- Clamps the outer ring of a motor's front bearing against its shoulder, so that the shaft can't move rearward.
- Datum: the ring's rear face, with rearward positive, mm.
- Bearing: 62 outside diameter. Only the outer ring may be touched.
- Housing: its boss face lies 0.2 below the datum, inside a recess of 84.3 diameter. Four M4 threads sit on a 73 circle at 0, 90, 180 and 270°.
- A shaft collar of 31 diameter turns in the middle.
- Live winding ends start at 7.5; keep at least 3 clear of them.
- Thrust: 930 N rearward, reversing in service.
- 3,000 a year, inside a closed motor.

The plate has 7.5 mm of room, of which 3 mm must stay free. I make it 4 mm thick and countersink the four screws, so nothing stands out toward the winding and 3.5 mm remains.

It is a flat ring, laser cut from S355. The holes are drilled and countersunk in a jig, and the plate is zinc plated against rust. Aluminium of this thickness would be less stiff, and stiffness matters because the ring stands 0.2 mm above the boss: the screws pull on the plate outside the ring, and the plate must pass that force inward.

The bore is 54 mm, so it covers 4 mm of the bearing's rim and clears the collar widely. The outside is 84 mm, located by the recess. Each screw takes 930 / 4 = 233 N of thrust. The thinnest place is 0.9 mm of rim outside each countersink, at the surface only.

The part in OpenSCAD (millimetres):

```openscad
// Bearing retainer. Clamps the front bearing's outer ring against its shoulder; z = 0 is the side of the screws' heads.

$fn = 96;

NOSE_RIBS = 4;
RETAINER_D = 84;
RETAINER_BORE = 54;
RETAINER_T = 4;
RETAINER_CIRCLE = 73;
RETAINER_HOLE_D = 4.5;
RETAINER_SINK_D = 9.2;
RETAINER_ANGLES = [for (k = [0 : NOSE_RIBS - 1]) k * 360 / NOSE_RIBS];

eps = 0.01;

// A ring from z0 up to z1.
module ring(outer, inner, z0, z1) {
    translate([0, 0, z0])
        linear_extrude(z1 - z0)
            difference() {
                circle(d = outer, $fn = 192);
                circle(d = inner, $fn = 192);
            }
}

// A screw's hole up through the retainer, with a 90 degree countersink at z = 0.
module screw_hole() {
    r = RETAINER_HOLE_D / 2;
    sink_r = RETAINER_SINK_D / 2;
    rotate_extrude()
        polygon([
            [0, -eps],
            [sink_r + eps, -eps],
            [r, sink_r - r],
            [r, RETAINER_T + eps],
            [0, RETAINER_T + eps]
        ]);
}

difference() {
    ring(RETAINER_D, RETAINER_BORE, 0, RETAINER_T);
    for (a = RETAINER_ANGLES)
        rotate([0, 0, a])
            translate([RETAINER_CIRCLE / 2, 0, 0])
                screw_hole();
}
```
